- Closes the swinging gear case of a robot vacuum's drive wheel, carries the wheel's bearing and forms the arm's outer pivot.
- Datum: motor axis, motor's mounting face (z 0); x along the gears (mm).
- Case rim at z 18: outline of two circles, radius 14.5 at x 0 and 23 at x 54, with tangents. Screw sockets 7.3 wide, 2 deep, at (−11.5, 0) and (27, ±17.5).
- Gear pins, 2 in diameter, end at z 19, at x 15 and 30. Their gears end at z 11 and 17.5.
- Axle at x 54, in a ball bearing 8 x 16 x 5 at z 18 to 23; 25 N radial load from the wheel, plus 20 N from the gear at stall.
- Pivot saddle: bore 8.25, z 21 to 26, at x 0. The arm swings 28°.
- A hollow wheel turns outside: its rim starts at z 21, with 26 of free radius inside, as far as its web at z 31.2. Its hub, 10.4 wide, reaches in to the bearing's inner ring at z 23.
- Left and right arms are mirror images; one cover should fit both. 200,000 a year. Dust and hair.

One piece has to hold bearing, pivot and gear pins in line, so stiffness and steady size count. Nylon with 30 % glass gives both.

- The plate is 2 mm thick and follows the case's rim, which keeps dust out except at the screw sockets. These cut through the case's wall and leave slits of about 0.2 mm beside each cup, 2 mm high. Wider cups would close them, but would fight the gear pins over the cover's place, so grease fills them: before the cover goes on, each socket gets two dabs of about 1.5 mm³, one on each side where it cuts through the case's wall. The slits there are at most 2.6 mm long and hold up to 1 mm³ each. It is a synthetic (PAO) grease of NLGI grade 2, stiff enough to stay there and harmless to nylon. The dabs keep clear of the screw hole, and what comes out is wiped off, as it would catch hair. The plate is symmetrical about the gear line, so one mould serves both sides.
- Three cups, 6.9 mm wide, drop into the case's sockets. They sink the screw heads, clear of the wheel. With 0.2 mm of play all round, they only guide the cover on; the gear pins, in bores of 2.05 mm, locate it.
- The bearing presses in from inside, with 0.09 mm of interference. A shoulder outside it stops it from walking toward the wheel. This boss ends at z 24.2, within the hollow wheel.
- The pivot is an 8 mm stub up to z 26, hollow to avoid a thick lump.
- Two small bosses support the free ends of the gear pins and end 0.2 mm from the gears.

The model, in CadQuery:

```python
"""Arm cover."""

from math import acos, cos, degrees, radians, sin
import cadquery as cq


def polar(radius, angle, centre=(0, 0)):
    return centre[0] + radius * cos(radians(angle)), centre[1] + radius * sin(radians(angle))


WALL = 2
DRAFT = 1
DEEP_DRAFT = 0.6
SEAT = 0.09  # interference of a bearing or bush; shoulders keep each one in
SCREW_CLEAR, SCREW_HEAD = 2.5, 4.2  # ISO 7049 ST2.2
FINE, COARSE = 0.5, 0.8  # modules
PINION_TEETH = 12
WHEEL_TEETH = 48
PIN_D = 2
FIRST_GEAR = (3, 6.5, 11)  # from the motor's face: wheel, shoulder, end of the pinion
SECOND_GEAR = (7, 10.5, 17.5)
FINE_CENTRES = FINE * (PINION_TEETH + WHEEL_TEETH) / 2
BEARING_OUTER, BEARING_WIDTH = 16, 5  # 688
ARM_DEPTH = 18
ARM_L = 2 * FINE_CENTRES + COARSE * (PINION_TEETH + WHEEL_TEETH) / 2
ARM_NOSE_R = 14.5
ARM_END_R = 23
STUB_D = 8
ARM_SCREWS = [(-11.5, 0), (27, 17.5), (27, -17.5)]
ARM_PINS = (FINE_CENTRES, 2 * FINE_CENTRES)


def discs(points, d, z0, z1):
    return cq.Workplane("XY", origin=(0, 0, z0)).pushPoints(points).circle(d / 2).extrude(z1 - z0)


def lozenge(length, ra, rb):
    """Two circles and the tangents between them."""
    lean = degrees(acos((ra - rb) / length))
    end = (length, 0)
    return (
        cq.Workplane("XY", origin=(0, 0, ARM_DEPTH))
        .moveTo(*polar(ra, lean))
        .threePointArc(polar(ra, 180), polar(ra, -lean))
        .lineTo(*polar(rb, -lean, end))
        .threePointArc(polar(rb, 0, end), polar(rb, lean, end))
        .close()
    )


face = ARM_DEPTH + WALL

# The lid of a gear case; its screws lie in cups, and the gear pins locate it.
cover = (
    lozenge(ARM_L, ARM_NOSE_R, ARM_END_R)
    .extrude(WALL)
    .union(discs(ARM_SCREWS, 7, ARM_DEPTH, face))
    # grease fills the 0.2 between each cup and the case's wall, against dust
    .union(discs(ARM_SCREWS, 6.9, ARM_DEPTH - WALL, ARM_DEPTH))
    .cut(discs(ARM_SCREWS, SCREW_HEAD + 0.3, ARM_DEPTH - 0.3, face))
    .cut(discs(ARM_SCREWS, SCREW_CLEAR, ARM_DEPTH - WALL, ARM_DEPTH))
)
for x, shoulder, draft in (
    (ARM_PINS[0], FIRST_GEAR[2], DEEP_DRAFT),
    (ARM_PINS[1], SECOND_GEAR[2], 0),
):
    boss = (
        cq.Workplane("YX", origin=(x, 0, ARM_DEPTH))
        .circle(2.15)
        .extrude(ARM_DEPTH - shoulder - 0.2, taper=draft)
    )
    cover = cover.union(boss).cut(discs([(x, 0)], PIN_D + 0.05, shoulder, ARM_DEPTH + 1.1))

stub = (
    cq.Workplane("XY", origin=(0, 0, face + 0.8))
    .circle(STUB_D / 2)
    .extrude(5.2, taper=DEEP_DRAFT)
)
stub_bore = (
    cq.Workplane("XY", origin=(0, 0, ARM_DEPTH))
    .circle(2.2)
    .extrude(WALL + 4.2, taper=DRAFT)
)
cover = cover.union(discs([(0, 0)], 12, face, face + 0.8)).union(stub).cut(stub_bore)

# A boss that takes a 688 bearing, with a shoulder for its outer ring.
centre = (ARM_L, 0)
seat = cq.Workplane("XY", origin=(ARM_L, 0, ARM_DEPTH))
seat_top = ARM_DEPTH + BEARING_WIDTH + 1.2
cover = (
    cover.union(seat.circle(BEARING_OUTER / 2 + 1.9).extrude(BEARING_WIDTH + 1.2, taper=DRAFT))
    .cut(discs([centre], BEARING_OUTER - SEAT, ARM_DEPTH, ARM_DEPTH + BEARING_WIDTH))
    .cut(discs([centre], BEARING_OUTER - 2.4, ARM_DEPTH, seat_top))
    .cut(
        cq.Workplane("XY", origin=(ARM_L, 0, ARM_DEPTH))
        .circle(BEARING_OUTER / 2 + 0.4)
        .extrude(0.5, taper=45)
    )
)

result = cover
```
